Mounts the solenoid bolt that locks a luggage robot's door, on the front of a frame upright 20 mm wide.

Datum: the upright's centreline at the height of the middle of the door's latch tongue; x right, y up, in mm.
- The upright has M4 threads at y -16 and y 144.
- The solenoid's flat base has M3 threads, 4 deep, at (-5, 18) and (5, 38). Its bolt runs 7.5 in front of that base.
- The tongue's hole is 7 wide for a 4 mm bolt, and its centre lies 10.5 in front of the upright.
- The closing leaf passes 18 in front of the upright; the solenoid is 12 thick.
- A tug on the locked door puts 100 N sideways on the bolt, near y 3.
- The bolt must be adjustable sideways by half a millimetre.
- 150 a year.

Thickness comes first. The tongue wants the bolt 10.5 mm off the upright and the solenoid gives 7.5, so the plate is 3 mm. With the 12 mm solenoid on it, 3 mm remain to the passing leaf.

The solenoid's threads face the plate, so its screws come from behind. There the plate lies on the upright, and their heads have to vanish: both M3 holes are countersunk flush on the back.

The outline is a plain strip, 20 x 176 mm, as wide as the upright and 8 mm past each M4 hole. Those holes straddle the bolt, so the tug falls between the two screws; the lower takes about 100 × 141 / 160 = 88 N. They are 5 mm across, which gives half a millimetre each way to line up bolt and tongue.

Aluminium sheet is laser cut, countersunk in a jig and tumbled to break its edges.

The part in FreeCAD (millimetres):

```python
"""Latch plate."""

import FreeCAD as App
import Part
from FreeCAD import Vector

HEIGHT = 550
CLEARANCE = 25  # under the covers
MID = CLEARANCE + HEIGHT / 2
LATCH_T = 3
LATCH_HOLES = ((-5, 18), (5, 38))
TUBE = 20
FRAME_TOP = 558
DECK_Z = 90
UPRIGHT_FROM, UPRIGHT_TO = DECK_Z + TUBE, FRAME_TOP - TUBE
UPRIGHT_MID = (UPRIGHT_FROM + UPRIGHT_TO) / 2
FACE_Z = [UPRIGHT_MID + dz for dz in (-120, -40, 40, 120)]  # rivet nuts toward front or back
LATCH_Z = FACE_Z[1::2]
CLEAR = {3: 3.4, 4: 4.5, 5: 5.5, 6: 6.6}  # ISO 273 clearance holes
WIDE = {4: 5, 5: 6, 6: 7}  # holes that take up the scatter of welding and forming
SINK = 2.24


def pins(d, points, z0, z1):
    return [Part.makeCylinder(d / 2, z1 - z0, Vector(x, y, z0)) for x, y in points]


def countersinks(size, points, z, depth):
    """Holes for ISO 10642 screws whose heads lie flush at z."""
    r = SINK * size / 2
    heads = [Part.makeCone(r, 0, r, Vector(x, y, z)) for x, y in points]
    return pins(CLEAR[size], points, z, z + depth) + heads


low, high = LATCH_Z[0] - MID - 8, LATCH_Z[1] - MID + 8
piece = Part.makeBox(TUBE, high - low, LATCH_T, Vector(-TUBE / 2, low, 0))
piece = piece.makeFillet(3, [e for e in piece.Edges if e.BoundBox.ZLength > LATCH_T / 2])
for tool in pins(WIDE[4], [(0, z - MID) for z in LATCH_Z], 0, LATCH_T):
    piece = piece.cut(tool)
for tool in countersinks(3, LATCH_HOLES, 0, LATCH_T):
    piece = piece.cut(tool)

result = piece
Part.show(result)
```
